If control is lost, the shoulder joint of our robot arm must run into something solid. This part is the fixed half of that stop.

It sits on a 6 mm steel side plate, which may be drilled to suit. Facing the plate, 1.5 mm away, turns the upper arm. The arm has an arc groove of 55 mm mean radius about the joint axis, 9 mm wide, with its floor 15.5 mm from the plate. A plastic buffer fills each end of the groove, and the buffers' faces are 289 degrees apart. The joint must swing freely through ±120 degrees and touch at ±120.5. The castings are relieved to ±122.

The drive can push with 200 N m at its peak. It turns the joint at up to 283 degrees a second, with a load of 4 kg as far as 575 mm from the axis. The part must never rub in the groove. Indoor use, 1,500 a year.

The buffers leave 289 degrees and the joint uses 241, so the lug fills the other 48: a curved block 46 mm long at mid-radius. It is 8 mm wide, with 0.5 mm free on each side.

The peak torque gives 200 / 0.055 = 3.6 kN. I cut the lug by laser from 15 mm S355, which needs no forming. Rolled plate varies in thickness, so the top is milled to 14.5 mm from the mounting face, and it runs 1 mm above the groove's floor.

Five M4 screws come through the side plate into blind threads, 8.5 mm deep. If they carried all the force in shear, each would take 730 N, or 83 MPa on its thread's stress area. The lug meets a buffer over 8 by 13 mm, at 35 MPa, so the plastic gives first.

That holds for a drive that leans on the stop. A crash at full speed is harder, and the stop as drawn fails it. From touch to the end of the castings' relief there are 1.5 degrees, in which the buffer can give only 1.4 mm. The 4 kg load arrives at 2.8 m/s with 16 J, and the drive adds 5 J on that way. If the force rises evenly, it peaks at 2 x 21 / 0.0014 = 30 kN, which is 6 kN or 680 MPa a screw. Screws of class 10.9 shear at about 620 MPa.

Two things must change. The shoulder must be cut back until the arm clears it to ±126 degrees. The buffer can then give 5 mm, about half its length; the drive adds 18 J, and the force peaks at 2 x 34 / 0.005 = 14 kN. The arm's own mass and the motor's fast rotor are not in this sum and may double it, to 28 kN, which is too much for five M4. Four M5 screws must take their place, with 7 kN or 490 MPa on each. The stop must then pass a crash at full speed and full load before it is released. Edges are tumbled and the lug is zinc plated.

CAD program (FreeCAD, mm):

```python
"""J2 stop lug."""

import math
import FreeCAD as App
import Part
from FreeCAD import Vector

PITCH = {2.5: 0.45, 3: 0.5, 4: 0.7, 5: 0.8, 6: 1, 8: 1.25, 12: 1}


def polar(radius, angle):
    return radius * math.cos(math.radians(angle)), radius * math.sin(math.radians(angle))


# J2 stop
radius, width, sweep, plate = 55, 9, 48, 15
screw, count = 4, 5
STOP_PLAY, LUG_FACING = 1, 0.5  # each lug is milled to its height, and runs 1 above the floor of its groove


def lug_spots():
    return [polar(radius, sweep * ((k + 0.5) / count - 0.5)) for k in range(count)]


def lug_face():
    """The cut starts above the thickest plate that the rolling mill may send."""
    start, end = plate + 1.5, plate - LUG_FACING
    return Part.makeBox(20, radius, start - end, Vector(radius - 2 - 20 / 2, -radius / 2, end))


def pilot_hole(size, depth):
    """Diameter and depth of the drill that goes first."""
    return size - PITCH[size], depth + 2 * PITCH[size]


def lug_tap(spot, depth=8.5):
    """A tapped hole, upwards from the underside."""
    u, v = spot
    drill, deep = pilot_hole(screw, depth)
    thread = Part.makeCylinder(screw / 2, depth, Vector(u, v, 0))
    pilot = Part.makeCylinder(drill / 2, deep - depth, Vector(u, v, depth))
    tip = Part.makeCone(drill / 2, 0, 0.18 * drill, Vector(u, v, deep))
    return thread.fuse([pilot, tip])


lug_width = width - STOP_PLAY
lug = Part.makeCylinder(radius + lug_width / 2, plate, Vector(0, 0, 0), Vector(0, 0, 1), sweep)
lug = lug.cut(Part.makeCylinder(radius - lug_width / 2, plate))
lug.rotate(Vector(0, 0, 0), Vector(0, 0, 1), -sweep / 2)

lug = lug.cut(lug_face())
lug = lug.cut([lug_tap(spot) for spot in lug_spots()])

result = lug.removeSplitter()
Part.show(result)
```
